- Hangs one end of a driven roller under a horizontal arm, and can be moved along the arm to try other positions.
- Arm: plastic pipe, 21.34 mm outside.
- Roller shaft: square to the arm, its axis 32 mm below the arm's axis.
- Bearing: 28.575 mm outside, 7.9 mm wide including a flange of 31.1 x 1.6 mm. It goes in from the roller's side, with the flange on that face, 14.3 mm from the arm's axis.
- The shaft passes right through. It is a 12.7 mm hexagon.
- Load: up to 50 N down, at up to 1,500 rpm.
- A left and a right one are needed, two in all. One shape should serve both.

One printed PETG block combines a channel for the arm with a bearing ring below it. It is symmetrical along the arm, so the same piece turned round fits the other side.

The channel is a C, 38.1 mm long with a 21.7 mm bore. It slides on from the arm's end, and its lips close to 18.2 mm, so it can't fall off. Screws through 4 mm holes in both side faces take the 50 N in shear, but not evenly. The bearing's middle is 12 mm from the arm's axis, just beyond the pipe's side at 10.7 mm, so the screw on the roller's side takes 50 x (12 + 10.7) / 21.3 = 53 N, and the other almost none. A 3.9 mm screw then presses on the pipe's 2.77 mm wall with 5 MPa, which PVC bears easily.

Printing alone won't hold a bearing true, so the seat is bored afterwards to 28.5 mm, a light press on 28.575 mm. It is 7 mm deep for the 6.3 mm of bearing behind the flange. A 25 mm hole continues through and clears the shaft. The ring leaves 4.8 mm of wall beside the seat and 6.9 mm between seat and channel. It prints with the C upright, so the C doesn't flex across its layers.

The part in CadQuery (millimetres):

```python
"""Hanger. A channel on the arm, and under it a ring whose bearing seat faces +y. The arm lies along z, and +x points down."""

import math
import cadquery as cq

OCTAGON = 28.6
HALF = OCTAGON / 2
FLAT = HALF * math.tan(math.radians(22.5))  # half the width of one face
SOCKET_D = 21.7
GRIP = 38.1  # length of pipe in the channel
HOLE_D = 4
HOLE_PITCH = 12.7
HOLES = [HOLE_PITCH * (k + 0.5) for k in range(3)]  # along a grip
LEAD_IN = 0.6
HANGER_DROP = 32
HANGER_CORNER = 13
SEAT_D = 28.5
SEAT_DEPTH = 7
SEAT_RELIEF_D = 25

# The body, from the open side of the channel to the bottom of the ring
body = (
    cq.Workplane("XY", origin=(-FLAT, 0, 0))
    .box(FLAT + HANGER_DROP + GRIP / 2, OCTAGON, GRIP, centered=(False, True, True))
    .edges("|Y and >X")
    .fillet(HANGER_CORNER)
)

# The pipe's bore, with a lead-in at each end
socket = (
    cq.Workplane("XZ")
    .polyline([
        (0, -GRIP / 2),
        (SOCKET_D / 2 + LEAD_IN, -GRIP / 2),
        (SOCKET_D / 2, -GRIP / 2 + LEAD_IN),
        (SOCKET_D / 2, GRIP / 2 - LEAD_IN),
        (SOCKET_D / 2 + LEAD_IN, GRIP / 2),
        (0, GRIP / 2),
    ])
    .close()
    .revolve(360, (0, 0), (0, 1))
)

# The bearing seat and the relief behind it, with a lead-in at each end
seat = (
    cq.Workplane("XY", origin=(HANGER_DROP, 0, 0))
    .polyline([
        (0, HALF),
        (SEAT_D / 2 + LEAD_IN, HALF),
        (SEAT_D / 2, HALF - LEAD_IN),
        (SEAT_D / 2, HALF - SEAT_DEPTH),
        (SEAT_RELIEF_D / 2, HALF - SEAT_DEPTH),
        (SEAT_RELIEF_D / 2, -HALF + LEAD_IN),
        (SEAT_RELIEF_D / 2 + LEAD_IN, -HALF),
        (0, -HALF),
    ])
    .close()
    .revolve(360, (0, 0), (0, 1))
)

# A row of screw holes through both walls of the channel
screw_holes = (
    cq.Workplane("XZ")
    .pushPoints([(0, h - GRIP / 2) for h in HOLES])
    .circle(HOLE_D / 2)
    .extrude(HALF + 1, both=True)
)

result = body.cut(socket).cut(seat).cut(screw_holes)
```
